- 1,600 a year: two for each inside wall of a square collar that slides by hand on a column.
- Purpose: smooth sliding without rattle or scratches, over 150 mm of travel.
- Column: polished stainless, 80 mm square, 5 mm corners.
- Collar: steel tube, 90 mm square, 3 mm wall, 115 mm long. A weld bead runs down the middle of one inside wall.
- Datum: the wall's centre line and the collar's lower end. Holes of 6.1 mm go through each wall at 30 mm to either side of the line, at heights of 6 and 109 mm.
- The nominal gap between collar and column is 2 mm on each side, but both are raw tubes and vary. Total play across the column: 1 mm at most.
- Load: a hand push of about 200 N on the collar.
- It must stay in place without glue, so that a worn one can be changed.

A strip of acetal slides dry on stainless and spares its polish. I make it 16 mm wide and 113 mm long, just short of the collar. It lies from 18 to 34 mm off the centre line, clear of the weld bead and still on the flat of the column, which ends at 35 mm.

At 1.5 mm thick it leaves 0.5 mm on each side, 1 mm in all. Other thicknesses are cut the same way and picked to suit the tubes. Two strips share 200 N at under 0.1 MPa, so wear is slow.

Two pegs, 6 mm across and 3.5 mm long, reach through the wall's holes. To escape, a strip would have to move 3.5 mm inward, and the column leaves 1 mm at most. With the collar off the column, it lifts out by hand.

It is milled from sheet held on tape, which leaves the pegs standing.

The model, in OpenSCAD:

```openscad
/*
Collar liner. A slide strip; two lie on each wall, clear of the weld bead. Its pegs reach through the wall, so the column shuts it in.

The origin is the strip's middle on the wall's inner face, 26 mm off the wall's centre line and 57.5 mm above the collar's lower end.
x points away from the centre line, y runs along the collar, and z points to the column.
*/

$fn = 96;

eps = 0.01;

collar_l = 115;
peg_at = 30;
peg_z = [6, collar_l - 6];
peg_d = 6;
peg_l = 3.5;
liner = [16, 1.5];
liner_at = 26;

liner_pegs = [for (z = peg_z) [peg_at - liner_at, z - collar_l / 2]];

// Upright cylinders between two heights.
module pins(points, d, low, high) {
    for (p = points)
        translate([p[0], p[1], low])
            cylinder(d = d, h = high - low);
}

module rounded_rectangle(size, r) {
    offset(r = r)
        square([size[0] - 2 * r, size[1] - 2 * r], center = true);
}

union() {
    linear_extrude(height = liner[1])
        rounded_rectangle([liner[0], collar_l - 2], 2);
    pins(liner_pegs, peg_d, -peg_l, eps);
}
```
